Operators set the pressure of a heat press by hand with this part, on top of the machine. Heights are from the face it stands on.

- It stands on an M12 thin nut and turns a steel spindle. The spindle is M12 with two flats 10 mm apart up to 21 mm high, then M10 up to 34.5 mm.
- An M10 cap nut, 16 mm across flats, holds it down and should not stand proud more than needed.
- The machine's plastic cover lies about 6 mm below the standing face.
- Full adjustment is 31 turns, so it must be quick to spin as well as easy to grip with warm, dry or gloved hands.
- It sits above a heated machine and must not soften or feel hot.
- We need 2,000 a year.

Thirty-one turns call for a shape that fingers can both spin and grip. I use a 61 mm star with seven rounded hollows, 14 mm thick. It sits on a hub 18 mm high, so the fingers have about 24 mm above the cover.

Phenolic keeps its shape when warm and conducts little heat. It is compression moulded, parted under the star, so the hub tapers one way and the star the other and no slides are needed.

The bore is 12.2 mm with flats 10.2 mm apart, opening slightly upward for draft. Torque goes through these flats, not through the clamping nut. The bore ends at 24 mm, above the spindle's M12 part, so the cap nut clamps the knob and not the spindle's shoulder. The nut sits in a well 8 mm deep and at least 25 mm wide, with room for a socket.

The model, in FreeCAD:

```python
"""Knob."""

import math

import FreeCAD as App
import Part
from FreeCAD import Vector

SCREW_FLATS = 10
KNOB_D = 61
KNOB_T = 14
KNOB_HUB = 30
KNOB_H = 32
KNOB_SEAT = 24
KNOB_LOBES = 7


def star(draft, z):
    notch_at = KNOB_D / 2 + 1
    fillet_at = KNOB_D / 2 - 3
    reach = 8.5 + 3  # from the centre of a notch to that of its fillets

    # angles at the knob's centre and at the notch's, from the line between them
    a = math.acos(
        (notch_at**2 + fillet_at**2 - reach**2) / (2 * notch_at * fillet_at)
    )
    b = math.acos((notch_at**2 + reach**2 - fillet_at**2) / (2 * notch_at * reach))

    def arc(distance, direction, radius, start, end):
        center = Vector(
            distance * math.cos(direction), distance * math.sin(direction), z
        )
        circle = Part.Circle(center, Vector(0, 0, 1), radius)
        return Part.Arc(circle, start, end).toShape()

    step = 2 * math.pi / KNOB_LOBES
    edges = []
    for i in range(KNOB_LOBES):
        t = i * step
        u = t + step
        edges += [
            arc(fillet_at, t + a, 3 - draft, t - b, t + a),
            arc(0, 0, KNOB_D / 2 - draft, t + a, u - a),
            arc(fillet_at, u - a, 3 - draft, u - a, u + b),
            arc(notch_at, u, 8.5 + draft, u + math.pi - b, u + math.pi + b),
        ]
    return Part.Wire(edges)


knob = Part.makeLoft([star(0, KNOB_H - KNOB_T), star(0.35, KNOB_H)], True, True)
top = max(knob.Faces, key=lambda face: face.CenterOfMass.z)
knob = knob.makeFillet(1.5, top.Edges)

hub = Part.makeCone(KNOB_HUB / 2 - 0.5, KNOB_HUB / 2, KNOB_H - KNOB_T)
well = Part.makeCone(
    12.5, 13, KNOB_H - KNOB_SEAT, Vector(0, 0, KNOB_SEAT)
)  # well for the cap nut

# double-D bore, widening upwards by half a degree a side
grow = KNOB_SEAT * math.tan(math.radians(0.5))
x = -KNOB_HUB / 2
y = (SCREW_FLATS + 0.2) / 2
flats = Part.Face(
    Part.makePolygon(
        [
            Vector(x, -y, 0),
            Vector(x, y, 0),
            Vector(x, y + grow, KNOB_SEAT),
            Vector(x, -y - grow, KNOB_SEAT),
            Vector(x, -y, 0),
        ]
    )
).extrude(Vector(KNOB_HUB, 0, 0))
# the cone's seam is turned to a flat, so that each round side is one face
bore = (
    Part.makeCone(12.2 / 2, 12.2 / 2 + grow, KNOB_SEAT)
    .rotated(Vector(0, 0, 0), Vector(0, 0, 1), 90)
    .common(flats)
)

result = knob.fuse(hub).cut(well).cut(bore)
Part.show(result)
```
